- Four of these hold a camera's circuit board in front of a tilting bracket; four a year.
- Board: 1.6 mm thick, with 3.2 mm holes on 48 × 22 mm.
- Bracket: 1 mm sheet with holes on the same pattern. At the upper two a hood's 1 mm foot lies behind it.

- Plugs reach 14 mm back from the board. Leave at least 5 mm behind them for fingers, but keep the board within 25 mm of the bracket, because a small servo lifts it all.
- Board and lens weigh 41 g together. Indoors, with frequent small movements.

Plugs and finger room need 19 mm, and the servo wants the board close. A length of 22 mm leaves 8 mm behind the plugs.

The posts are turned from 6 mm bright 6061-T6 bar, so the outside needs no cut. A 2.5 mm hole goes right through and is tapped M3 from each end, 9 mm deep. Drilling through is simpler than two blind holes, and the tap has room for its chips.

M3 × 8 screws reach 6.4 mm in from the board, and 6 or 7 mm from the bracket, depending on the hood's foot. The 9 mm threads take all three cases, so the four posts are alike and fit either way round. The tips stay well apart in the middle.

A 6 mm diameter leaves 1.5 mm of wall round the thread and a shoulder round the board's 3.2 mm hole. Both ends have a 0.3 mm chamfer.

The model, in FreeCAD:

```python
"""Camera post."""

import FreeCAD as App
import Part
from FreeCAD import Vector

M3 = 3
M3_CORE = 2.5
POST_D = 6
POST_L = 22
POST_THREAD = 9
POST_CHAMFER = 0.3


def drill(shape, holes):
    for at, along, d, depth in holes:
        shape = shape.cut(Part.makeCylinder(d / 2, depth, at, along))
    return shape


post = Part.makeCylinder(POST_D / 2, POST_L)
post = post.makeChamfer(POST_CHAMFER, [e for e in post.Edges if isinstance(e.Curve, Part.Circle)])
post = drill(post, [
    (Vector(0, 0, 0), Vector(0, 0, 1), M3_CORE, POST_L),
    (Vector(0, 0, 0), Vector(0, 0, 1), M3, POST_THREAD),
    (Vector(0, 0, POST_L), Vector(0, 0, -1), M3, POST_THREAD),
])

result = post.removeSplitter()
Part.show(result)
```
